A 3.5 g lithium pouch cell has to hang under a toy drone's circuit board until the shell closes round it, and stay put afterwards. This part goes between the two.

Measure from the middle of the four rotors, with z = 0 at the board's underside. The cell's top face, 14.5 mm along x by 16 mm along y, is centred at (1.5, 0.4) and ends up at z = −1.6 mm. Solder tails stick down 0.5 mm from the board: four at 1.27 mm pitch along x, centred at (3.8, 6.3), and two centred at (5.2, −6.5). They must not touch the pouch, which swells a little with age. The cell's leads come up at x = −6.9, and other components share the underside, so take no more area than the job needs.

An upside-down fall presses the cell toward the board with 34 N. Assembly cannot wait for glue to cure. We need 100,000 a year.

Adhesive foam does three jobs at once: it sticks without curing, covers the solder tails, and gives way as the pouch swells. A steel-rule die cuts it from sheet.

The pad is 7 x 15 mm. Centred at x = 3, it spans x = −0.5 to 6.5 and y = ±7.5, which covers both rows of tails and leaves the side with the cell's leads free. It is 2 mm thick in a 1.6 mm space, so closing the shell squeezes it by 0.4 mm and the cell cannot rattle. The 1 mm corner radii suit a bent steel rule.

Between the tails and the pouch there is 1.1 mm of squeezed foam. An upside-down fall puts 34/104 = 0.33 MPa on it. Whether the foam still keeps the tails off the pouch at that pressure has to be shown by a drop test.

The part in CadQuery (millimetres):

```python
"""Cell pad, unsqueezed and centred on its own origin. In place its middle is at x = 3, y = 0, and its upper face, z = 2 here, sticks to the board's underside."""

import cadquery as cq

PAD_L = 7
PAD_W = 15
PAD_T = 2
FOAM_CORNER = 1

pad = (
    cq.Workplane("XY")
    .rect(PAD_L, PAD_W)
    .extrude(PAD_T)
    .edges("|Z")
    .fillet(FOAM_CORNER)
)

result = pad
```
